On each of the four posts that carry a floating glass pane in an oven door, a small part has to centre the spring, give it a seat and end the pane's backward travel; with four per oven, that is 2,400 a year. The post is a shoulder screw, 5.96 mm in diameter, and stands on a 10 mm washer, whose face is the datum; the spring is 12 mm outside and 9.6 mm inside, with 1.2 mm wire and about six coils in all, and works at a length of 13.5 mm under a sheet frame 14.5 mm up. That frame slides on the post by a 7 mm hole and must stop after 1.5 mm, even when somebody pushes one corner of the open door's pane with 100 N.

Spring guide, spring seat and end stop can be one turned piece. It is free-machining brass, which comes off a bar lathe quickly and doesn't rust on the stainless post.

The length sets the stop: 14.5 − 1.5 = 13 mm. The spring then still has 12 mm, while its coils close at about 6 × 1.2 = 7.2 mm, so the sleeve takes the knock and the wire doesn't.

The body is 9 mm in diameter, 0.3 mm clear of the spring all round. That is also wider than the frame's 7 mm hole, so the frame lands on the sleeve's end. After the 0.4 mm chamfer a ring from 7 to 8.2 mm bears, 14 mm² in area, and 100 N puts 7 MPa on it.

A flange 13 mm across and 1 mm thick carries the whole end coil. The bore is 6.2 mm and slips over the post. The spring alone holds it on its washer.

The part in build123d (millimetres):

```python
"""Spring sleeve. Guides the spring, which stands on its flange, and stops the pane's way back."""

from build123d import *

POST_D = 6
SPRING_FITTED = 13.5
SLEEVE_D, SLEEVE_BORE, SLEEVE_FLANGE, SLEEVE_FLANGE_T = 9, POST_D + 0.2, 13, 1
CARRIER_Z = SLEEVE_FLANGE_T + SPRING_FITTED
PANE_BACK = 1.5


def outline(plane, corners):
    """A polygon; a corner with a third number is rounded to that radius."""
    with BuildSketch(plane) as sketch:
        Polygon(*[c[:2] for c in corners], align=None)
        for u, v, r in (c for c in corners if len(c) == 3):
            fillet(sketch.vertices().sort_by_distance((u, v, 0))[0], r)
    return sketch.sketch


def turned(*corners):
    """Half section of a round piece, from (diameter, z) corners."""
    return outline(Plane.XZ, [(c[0] / 2, *c[1:]) for c in corners])


top = CARRIER_Z - PANE_BACK
with BuildPart() as part:
    revolve(turned((SLEEVE_BORE, 0), (SLEEVE_FLANGE, 0), (SLEEVE_FLANGE, SLEEVE_FLANGE_T), (SLEEVE_D, SLEEVE_FLANGE_T), (SLEEVE_D, top - 0.4),
                   (SLEEVE_D - 0.8, top), (SLEEVE_BORE, top)))

result = part.part
```
